The rear cover closes a servo motor over its resolver and plugs, and comes off for service. z is measured from the motor's mounting face, angles from the x axis.

The housing's rear face lies at z 70.6. It is 106.5 mm square with corners on a 121 circle, but its top is milled down to y 52 for the connectors. Its opening is a 96 mm bore with a 13 mm pocket at radius 50 on each diagonal. Round each pocket a bay widens it, to radius 56.1 from 29.5° to 45° and to 51.4 from 45° to 66°, with end radii of 3 and 3.8 mm; the other corners mirror this. Blind M3 threads sit at (±49.3, ±18.5) and (±30, ±47.8).

A moulded 1.5 mm rubber cord seals the joint and must pass inside every screw. The shaft's end turns at z 71; near the bore's wall leads reach z 67.7, and screw heads in the pockets reach z 69.5. Nothing may stand behind z 74. Expect splashed coolant and knocks, no working load. Make 6,000 a year.

The seal has to follow an irregular opening, and a die-cast groove gives that path without milling. So the cover is A380, cast, then drilled, countersunk and painted.

The groove's centre line keeps 1.8 mm outside the cast opening and turns at 3.2 mm radius near the screws, which leaves all eight outside the seal. It is 2 mm wide and 1.2 mm deep, so the 1.5 mm cord is squeezed by 20% when the cover seats metal to metal.

The rim is 3.4 mm thick, which leaves 2.2 mm over the groove. The middle is hollowed to 2.1 mm, with its inner face at z 71.9, so the turning shaft has 0.9 mm of room. The outside ends at z 74.

A ridge of 95.7 mm diameter enters the bore by 2.6 mm. It centres the cover and stiffens the thin middle. Countersunk M3 screws finish flush and add no length.

The part in build123d (millimetres):

```python
"""Rear cover."""

import functools
import math
from build123d import *

STOCK = 0.4  # on machined faces
DRAFT = 1.5  # short outer walls
CHAMFER, EDGE = 0.5, 0.3
RING_GROOVE_W = 2
RING_GROOVE_H = 1.2
BODY = 106.5
BODY_CORNER_D = 121
BODY_END = 70.6
REAR_BORE = 96
POCKET_D = 13
POCKET_R = 50
BAY_FROM = 29.5
BAY_TO = 66
BAY_END_R = 3
BAY_SHALLOW = 3.8
LENGTH, COVER_T = 74, 2.1
COVER_SCREW_AT = (49.3, 18.5), (30, 47.8)  # two to each corner, in blind holes outside the gasket
RIDGE_D, RIDGE_BORE, RIDGE_H = REAR_BORE - 0.3, 90.8, 2.6  # pilots the cover in the housing and stiffens it
GASKET_LAND, GASKET_TURN = 1.8, 3.2  # from the cast opening to the gasket's line, and the line's radius round the screws
METRIC = {3: (0.5, 2.5, 3.4, 5.5, 2.5), 4: (0.7, 3.3, 4.5, 7, 3)}
SINK_D = 6.72


def tan(degrees):
    return math.tan(math.radians(degrees))


def polar(r, degrees):
    return r * math.cos(math.radians(degrees)), r * math.sin(math.radians(degrees))


def ring_of(r, count, first=0):
    return [polar(r, first + 360 * k / count) for k in range(count)]


def corners(x, y):
    return [(x, y), (-x, y), (-x, -y), (x, -y)]


COVER_SCREWS = [place for at_corner in COVER_SCREW_AT for place in corners(*at_corner)]
CAST_BORE_R, BAY_R = REAR_BORE / 2 - STOCK, POCKET_R + POCKET_D / 2 - STOCK - BAY_END_R
POCKETS = ring_of(POCKET_R, 4, 45)
COVER_Z = LENGTH - COVER_T


def half_section(*points):
    """A profile to revolve, from (r, z) or (r, z, corner radius)."""
    with BuildSketch() as section:
        Polygon(*[p[:2] for p in points], align=None)
        for r, z, radius in [p for p in points if len(p) == 3]:
            fillet(section.vertices().sort_by_distance((r, z, 0))[0], radius)
    return Plane.XZ * section.sketch


def cut_square(flats, corner_d, z, draft, rise):
    """A square prism with its corners on a circle, which narrows from the plane z over rise."""
    with BuildPart() as prism:
        with BuildSketch(Plane.XY.offset(z)):
            Rectangle(flats, flats)
        extrude(amount=rise, taper=draft)
        revolve(half_section((0, z), (corner_d / 2, z), (corner_d / 2 - abs(rise) * tan(draft), z + rise), (0, z + rise)), Axis.Z, mode=Mode.INTERSECT)
    return prism.part


def bays(grow=0):
    """The four bays in the housing's rear face, as cast: deep on one side of the pocket, shallow on the other."""
    end, reach, inside = BAY_END_R + grow, BAY_SHALLOW + grow, CAST_BORE_R - 2 * BAY_END_R
    deep, shallow = BAY_R + end, CAST_BORE_R + reach
    first = lambda r: Vector(polar(r, BAY_FROM)) + Vector(polar(end, BAY_FROM - 90))
    last = lambda r: Vector(polar(r, BAY_TO)) + Vector(polar(reach, BAY_TO + 90))
    with BuildSketch() as outline:
        with BuildLine():
            RadiusArc(first(BAY_R), polar(deep, BAY_FROM), -end)
            RadiusArc(polar(deep, BAY_FROM), polar(deep, 45), -deep)
            Line(polar(deep, 45), polar(shallow, 45))
            RadiusArc(polar(shallow, 45), polar(shallow, BAY_TO), -shallow)
            RadiusArc(polar(shallow, BAY_TO), last(CAST_BORE_R), -reach)
            Polyline(last(CAST_BORE_R), last(inside), first(inside), first(BAY_R))
        make_face()
        mirror(about=Plane.YZ)
        mirror(about=Plane.XZ)
    return outline.sketch


def gasket_band(wide):
    """The cover gasket's way: round the bore with its bays and pockets, inside all screws."""
    with BuildSketch() as band:
        for side, mode in ((1, Mode.ADD), (-1, Mode.SUBTRACT)):
            grow = GASKET_LAND + side * wide / 2
            with BuildSketch(mode=mode) as edge:
                Circle(CAST_BORE_R + grow)
                add(bays(grow))
                with Locations(*POCKETS):
                    Circle(POCKET_D / 2 - STOCK + grow)
                runs = edge.face().outer_wire().order_edges()
                kinks = [b @ 0 for a, b in zip([runs[-1], *runs], runs) if (a % 1).get_angle(b % 0) > 1]
                fillet([edge.vertices().sort_by_distance(kink)[0] for kink in kinks], GASKET_TURN - side * wide / 2)
    return band.sketch


@functools.cache
def cover_casting():
    inside, pilot, under = RIDGE_BORE / 2, RIDGE_D / 2, BODY_END - RIDGE_H
    lean = RIDGE_H * tan(2 * DRAFT)
    with BuildPart() as cover:
        add(cut_square(BODY, BODY_CORNER_D, BODY_END, 2 * DRAFT, LENGTH - BODY_END))
        chamfer(cover.faces().sort_by(Axis.Z)[-1].edges(), EDGE)
        revolve(half_section((0, under), (pilot - lean - CHAMFER, under), (pilot - lean, under + CHAMFER), (pilot, BODY_END), (0, BODY_END)), Axis.Z)
        revolve(half_section((0, under), (inside + 2 * lean, under), (inside, COVER_Z, 1), (0, COVER_Z)), Axis.Z, mode=Mode.SUBTRACT)
        extrude(Plane.XY.offset(BODY_END) * gasket_band(RING_GROOVE_W), amount=RING_GROOVE_H, dir=(0, 0, 1), mode=Mode.SUBTRACT)
    return cover.part


with BuildPart() as cover:
    add(cover_casting())
    with Locations(*[(x, y, LENGTH) for x, y in COVER_SCREWS]):
        CounterSinkHole(METRIC[3][2] / 2, SINK_D / 2, counter_sink_angle=90)

result = cover.part
```
